The drive of a suction pool cleaner is a soft tube in the water's path. It must pinch itself nearly shut and reopen about five times a second.

Datum: its inlet face; heights run along the flow.

- Flow: 5 to 6 m³/h. It must shut below 5 m³/h, also at 5 °C. Hose suction, up to 0.3 bar, acts on its outside.
- Inlet: a plate from 3 to 6 mm with a 40 mm hole, and a 47 mm recess below it.
- Outlet: a pipe of 25.3 mm outside and 22 mm bore enters from 118 mm, with a 26.3 mm barb at 121 to 122 mm and a stop lip at 134 mm.
- A hard ring, 30.6 mm bore and 4 mm high, sits round the outlet at 124 mm.
- Room round it, above the plate: 46 mm diameter.
- The owner pulls it out at the inlet end by hand.
- Life: 32 million beats in chlorinated water.
- 30,000 a year.

The tube has to fold millions of times and spring back, so it is moulded in polyurethane of 75 Shore A.

The waist is an ellipse, 27 × 10 mm inside. At 5 m³/h the water passes at 1,389 cm³/s / 2.12 cm² = 6.5 m/s, and the pressure drop pulls the flats together. The wall is 1.7 mm there and grows to 2.4 mm at the round ends. I estimate that it shuts at 3.3 m³/h, and at 4.3 when cold; a rig must confirm that, and the life.

The mould parts along the middle of the flats, so no seam lies on the folds at the waist's narrow edges.

A flange fills the plate's recess, and a small bead snaps through the hole. The cuff is 0.4 mm tighter than the pipe and has a groove for the barb. Two outer beads keep the hard ring in place. A 12 mm tab at the inlet gives fingers a grip.

The part in CadQuery (millimetres):

```python
"""Diaphragm. The flow runs along +Z, and the inlet face, the brief's datum, lies at z = 76."""

import math
import cadquery as cq

DRAFT = 1
PLAY = 0.2  # a side, between moulded pieces
SEAT_AT = 82
PLATE_T, PLATE_HOLE_R, RECESS_H = 3, 20, 3
INLET_AT = SEAT_AT - PLATE_T - RECESS_H
DIAPHRAGM_L, DIAPHRAGM_T, INLET_R, INLET_FLANGE_R, BEAD = 134, 2.4, 17, 23.3, 1
WAIST_AT = 140
WAIST = (27, 10)
WAIST_T = 1.7
TAB = (2.5, 12, 12)
OUTLET_AT = INLET_AT + DIAPHRAGM_L
INNER_BORE_R = 11
INNER_T = 1.6
CUFF_L, CUFF_R, CUFF_GRIP, CUFF_MOUTH, CUFF_BEAD = 16, 15.1, 0.2, 0.8, 0.5
PIPE_BARB, PIPE_BARB_L = 0.5, 4
INNER_AT = OUTLET_AT - CUFF_L
RING_H = 4
RING_AT = 200
PIPE_DRAFT = 0.5


def tan(degrees):
    return math.tan(math.radians(degrees))


def turned(points):
    """A body of revolution about Z from its half section."""
    return cq.Workplane("XZ").polyline(points).close().revolve(360, (0, 0, 0), (0, 1, 0))


def waist(outside=False):
    """The bore or the outside of the diaphragm's working length: round and thick at both ends, flat and thin between."""
    start, end = SEAT_AT + 4, INNER_AT - 2
    sections = []
    for step in range(-6, 7):
        reach, round_r = (WAIST_AT - start, INLET_R) if step < 0 else (end - WAIST_AT, INNER_BORE_R)
        share = (1 - math.cos(math.pi * step / 6)) / 2
        wall = WAIST_T + (DIAPHRAGM_T - WAIST_T) * share if outside else 0
        radii = [size / 2 + (round_r - size / 2) * share + wall for size in WAIST]
        center = cq.Vector(0, 0, WAIST_AT + reach * step / 6)
        sections.append(cq.Wire.makeEllipse(*radii, center, cq.Vector(0, 0, 1), cq.Vector(1, 0, 0)))
    return cq.Workplane(obj=cq.Solid.makeLoft(sections))


def inner_pipe_r(at):
    return INNER_BORE_R + INNER_T + (at - INNER_AT) * tan(PIPE_DRAFT)


def barb(by):
    """The half section of the inner pipe's barb, smaller by so much: a long lead-in, and a steeper back."""
    seat, end = inner_pipe_r(RING_AT) - by, INNER_AT + PIPE_BARB_L
    return [(seat - PIPE_BARB, INNER_AT), (seat + PIPE_BARB, end - 1), (seat + PIPE_BARB, end), (seat, end + 0.6)]


def diaphragm_ends():
    """The bores of the inlet and of the outlet cuff, which has a groove for the barb and a wide mouth."""
    start, end, seat = SEAT_AT + 4, INNER_AT - 2, inner_pipe_r(RING_AT) - CUFF_GRIP
    inlet = [(0, INLET_AT), (INLET_R + 2, INLET_AT), (INLET_R + 0.2, INLET_AT + 2), (INLET_R, start), (0, start)]
    outlet = [(0, end), (INNER_BORE_R, end), (INNER_BORE_R, INNER_AT), *barb(CUFF_GRIP), (seat, RING_AT + RING_H - 1),
              (seat + CUFF_MOUTH, RING_AT + RING_H + 0.5), (seat + CUFF_MOUTH + PLAY, OUTLET_AT), (0, OUTLET_AT)]
    return turned(inlet), turned(outlet)


def pull_tab():
    """The diaphragm is pulled out at its inlet end by this tab."""
    return (
        cq.Workplane("XY", origin=(INLET_FLANGE_R - TAB[0], 0, INLET_AT))
        .placeSketch(cq.Sketch().rect(*TAB[:2]).vertices().fillet(1))
        .extrude(-TAB[2], taper=DRAFT)
    )


def diaphragm_blank():
    """The diaphragm's outside: a flange and a bead that grip the inlet plate, the waist, and a grooved cuff."""
    face, start, end = SEAT_AT - PLATE_T, SEAT_AT + 4, INNER_AT - 2
    inlet = turned([(0, INLET_AT), (INLET_FLANGE_R, INLET_AT), (INLET_FLANGE_R, face), (PLATE_HOLE_R, face), (PLATE_HOLE_R, SEAT_AT),
                    (PLATE_HOLE_R + BEAD - PLAY, SEAT_AT + 0.2), (PLATE_HOLE_R + BEAD - PLAY, SEAT_AT + 1), (INLET_R + DIAPHRAGM_T, start), (0, start)])
    # The ring stops on the high bead; the low one lies over the wide mouth, and gives way as the ring passes.
    stop, bead, top = CUFF_R + BEAD, CUFF_R + CUFF_BEAD, RING_AT + RING_H
    cuff = turned([(0, end), (INNER_BORE_R + DIAPHRAGM_T, end), (stop, RING_AT - 2), (stop, RING_AT), (CUFF_R, RING_AT), (CUFF_R, top),
                   (bead, top + 0.3), (bead, top + 1.2), (CUFF_R - PLAY, OUTLET_AT), (0, OUTLET_AT)])
    return waist(outside=True).union(inlet).union(cuff).union(pull_tab())


bores = [bore.val() for bore in (waist(), *diaphragm_ends())]
tube = diaphragm_blank().val().cut(*bores).clean()

result = cq.Workplane(obj=tube)
```
